A robot's base has a dry room for electronics. From it a cable tunnel, which can get wet, leads to the arm. Two of these parts together close the tunnel's mouth round the cables.

- The tunnel is 100 mm wide and 106 mm high, with 12 mm corner radii, as cast.
- The cables pass through its centre as a loose bundle of 28 mm: greased cores and an air hose in a slack braid.
- The bundle carries its plugs already. One part goes in before it is laid, the other after.
- The cables twist slowly beyond this point and must not be chafed.
- Fitting is by hand, from above, in a narrow room; sealant may be used.
- Water runs down the tunnel to a drain and never stands against the part.
- 1,200 a year.

Because the bundle is laid between them, the two parts are equal halves that meet on the tunnel's centre line. One steel-rule die cuts both from 12 mm closed-cell foam.

A cast tunnel is neither smooth nor exact, so each half is 3 mm oversize on its three outer sides: 106 mm wide and 56 mm high, with 15 mm corners. It is squeezed in by hand and holds itself while the sealant sets.

A notch 30 mm wide and 15 mm high takes half the bundle. It is 1 mm larger all round at its free size, but the squeeze of 3 mm on each outer side closes that gap, so no sealant can run in afterwards. Foam alone would leak between the cores. So before the second half goes in, the braid is pushed back from the notch, the cores and the hose are wiped free of grease there, and sealant is worked in between them. The foam is soft enough not to chafe the cores.

The model, in FreeCAD:

```python
"""Bulkhead."""

import FreeCAD as App
import Part
from FreeCAD import Vector

BARE_TRUNK = 28
TUNNEL = (100, 106, 12)
BULKHEAD_THICK, BULKHEAD_OVERSIZE = 12, 3  # two foam halves shut the tunnel round the harness

BULKHEAD_SIDE = TUNNEL[0] / 2 + BULKHEAD_OVERSIZE
BULKHEAD_TOP = TUNNEL[1] / 2 + BULKHEAD_OVERSIZE
BULKHEAD_HOLE = BARE_TRUNK / 2 + 1


def rounded_block(side, top, r):
    """A block standing on y = 0, with its two upper corners rounded."""
    block = Part.makeBox(2 * side, top, BULKHEAD_THICK, Vector(-side, 0, 0))
    corners = [e for e in block.Edges
               if abs(e.CenterOfMass.z - BULKHEAD_THICK / 2) < 1e-6 and e.CenterOfMass.y > top / 2]
    return block.makeFillet(r, corners)


def make_bulkhead():
    half = rounded_block(BULKHEAD_SIDE, BULKHEAD_TOP, TUNNEL[2] + BULKHEAD_OVERSIZE)  # at its free size
    return half.cut(rounded_block(BULKHEAD_HOLE, BULKHEAD_HOLE, BARE_TRUNK / 2))


result = make_bulkhead()
Part.show(result)
```
